Upright frame of a motor-driven lift for a welding head. Datum: middle of the back face, at its foot.

- Behind: a carriage holds it with M10 screws at x = ±22, z = 110 and 1,130.
- Inside: two guide rails, 23 mm wide, at x = ±50, from z = 203 to 1,212, with M6 screws every 120 mm from z = 228. They need one true plane. A locating strip 5.5 mm wide lies outside the left rail.
- A ball screw stands 94 mm in front of the back face. Its bearing blocks take M8 screws at x = ±25, z = 25 and 1,451.
- A slide 148 mm wide runs on the rails and reaches out to the front. M10 stop screws end its stroke at x = 32, z = 195 and 1,220.
- On top, at z = 1,600: a plate with the motor and a mast. The mast's arm reaches out to the front and carries a control box and a wire feeder: up to about 100 kg with the mast, centred 0.3 m in front of the back face.
- Two M12 × 1 sensors look at the slide's left edge, 58.5 mm in front of the back face, at z = 217 and 1,198.
- Load: 10 kN peak along the screw; slide and head weigh 52 kg.
- Other lifts come as close as 378 mm, axis to axis.
- 120 a year.

The slide reaches out to the front over the whole stroke, so the frame can't be a closed tube. A channel open to the front keeps most of the bending stiffness and shields rails and screw on three sides.

It is folded from 10 mm S235, 180 mm wide, 160 mm deep and 1,600 mm long. The width comes from inside: with a 12 mm bend radius the flat reaches 68 mm each way, and the left rail with its strip needs 67. The slide has 6 mm on each side.

Welding on the top plate and strip pulls the channel, so the rail seat is ground afterwards, 0.5 mm deep. That leaves 9.5 mm for the M6 threads, over one and a half diameters. Holes are finished after welding too. The sensors screw straight into the left wall.

The model, in build123d:

```python
"""Guide body."""

from build123d import *

X, Y, Z = Vector(1, 0, 0), Vector(0, 1, 0), Vector(0, 0, 1)
SIDES = (-1, 1)
CLEAR = {4: 4.5, 5: 5.5, 6: 6.6, 8: 9, 10: 11, 12: 13.5, 16: 17.5, 20: 22}  # ISO 273 clearance holes
SEAT_CUT = 0.5  # depth of the guides' seats, which are ground after welding
WAY25 = (23, 22, 48, 84, 40, 5.5, 35)
TAB_BOLT_X = 22
TAB_BOLT_Z = 3090
FOOT_BOLT_Z = 2070
GUIDE_W, GUIDE_D, GUIDE_T, GUIDE_R, GUIDE_Y, GUIDE_ZS = 180, 160, 10, 12, 780, (1960, 3560)
GUIDE_WALL = GUIDE_Y - GUIDE_T + SEAT_CUT
LIFT = (-200, 610)
WAY25_X, LIFT_BLOCK_ZS = 50, (2405, 2520)
WAY25_ZS = (LIFT_BLOCK_ZS[0] - WAY25[3] / 2 + LIFT[0], LIFT_BLOCK_ZS[1] + WAY25[3] / 2 + LIFT[1])
WAY25_BOLTS = [25 + 120 * k for k in range(9)]  # every second hole of the 60 pitch
LIFT_STOP_X, LIFT_STOP_ZS = 32, (WAY25_ZS[0] - 8, WAY25_ZS[1] + 8)  # two screw heads
SLIDE_PLATE_ZS = (LIFT_BLOCK_ZS[0] - 40, LIFT_BLOCK_ZS[1] + 40)
SWITCH_ZS = (SLIDE_PLATE_ZS[0] + LIFT[0] + 12, SLIDE_PLATE_ZS[1] + LIFT[1] - 12)  # they see the slide plate 12 before each stop
THRUST_Z = 3392
THRUST_H = 38
STEADY_Z = 1975
STEADY_H = 20
BLOCK_BOLT_X = 25
SLIDE_PLATE_T = 18
SLIDE_FACE = GUIDE_WALL - WAY25[4]


def block(x, y, z, mode=Mode.ADD):
    """A box over three spans; a single number is a span about zero."""
    spans = [s if isinstance(s, tuple) else (-s / 2, s / 2) for s in (x, y, z)]
    with Locations(tuple((a + b) / 2 for a, b in spans)):
        Box(*(abs(b - a) for a, b in spans), mode=mode)


def pocket(x, y, z):
    block(x, y, z, Mode.SUBTRACT)


def rounds(d, starts, along, length, mode=Mode.ADD):
    with Locations(*[Plane(tuple(p), z_dir=along) for p in starts]):
        Cylinder(d / 2, length, align=(Align.CENTER, Align.CENTER, Align.MIN), mode=mode)


def holes(d, starts, along, depth):
    rounds(d, starts, along, depth, Mode.SUBTRACT)


def grid(xs, ys, zs):
    xs, ys, zs = (v if isinstance(v, (list, tuple)) else [v] for v in (xs, ys, zs))
    return [(x, y, z) for x in xs for y in ys for z in zs]


def pair(v):
    return (-v, v)


def outline(plane, corners):
    """A polygon; a corner with a third number is rounded to that radius."""
    turn = sum(a[0] * b[1] - a[1] * b[0] for a, b in zip(corners, corners[1:] + corners[:1]))
    with BuildSketch(plane) as sketch:
        Polygon(*[c[:2] for c in corners[::1 if turn > 0 else -1]], align=None)
        for u, v, radius in (c for c in corners if len(c) == 3):
            fillet(sketch.vertices().sort_by_distance((u, v, 0))[0], radius)
    return sketch.sketch


def folded(plane, spine, t, r):
    """The section of a sheet t thick along a square-cornered middle line, bent with the inside radius r."""
    ways = [(Vector(b) - Vector(a)).normalized() for a, b in zip(spine, spine[1:])]
    faces = []
    for side in SIDES:
        faces.append([])
        for point, before, after in zip(spine, [None] + ways, ways + [None]):
            p = Vector(point) + sum((Z.cross(w) for w in (before, after) if w is not None), Vector()) * (side * t / 2)
            radius = () if before is None or after is None else (r if before.cross(after).Z * side > 0 else r + t,)
            faces[-1].append((p.X, p.Y, *radius))
    return outline(plane, faces[0] + faces[1][::-1])


RAIL_SEAT_XS = (-WAY25_X - WAY25[0] / 2, WAY25_X + WAY25[0] / 2 + 1)  # the left rail lies against its shoulder, and the right one is run in from it


def guide_blank():
    """A channel, open to the front; origin at the foot of its back."""
    side = (GUIDE_W - GUIDE_T) / 2
    with BuildPart() as part:
        extrude(folded(Plane.XY, [(-side, -GUIDE_D), (-side, -GUIDE_T / 2), (side, -GUIDE_T / 2), (side, -GUIDE_D)], GUIDE_T, GUIDE_R), amount=GUIDE_ZS[1] - GUIDE_ZS[0])
    return part.part


z0 = GUIDE_ZS[0]
with BuildPart() as part:
    add(guide_blank())
    pocket(RAIL_SEAT_XS, (-GUIDE_T, SEAT_CUT - GUIDE_T), (0, GUIDE_ZS[1] - z0))
    holes(6, grid(pair(WAY25_X), 0, [WAY25_ZS[0] + z - z0 for z in WAY25_BOLTS]), -Y, GUIDE_T)
    holes(10, grid(pair(TAB_BOLT_X), 0, (TAB_BOLT_Z - z0, FOOT_BOLT_Z - z0)) + grid(LIFT_STOP_X, 0, [z - z0 for z in LIFT_STOP_ZS]), -Y, GUIDE_T)
    holes(CLEAR[8], grid(pair(BLOCK_BOLT_X), 0, (THRUST_Z + THRUST_H / 2 - z0, STEADY_Z + STEADY_H / 2 - z0)), -Y, GUIDE_T)
    holes(12, grid(-GUIDE_W / 2, SLIDE_FACE - SLIDE_PLATE_T / 2 - GUIDE_Y, [z - z0 for z in SWITCH_ZS]), X, GUIDE_T)  # M12 x 1, proximity switches

result = part.part
```
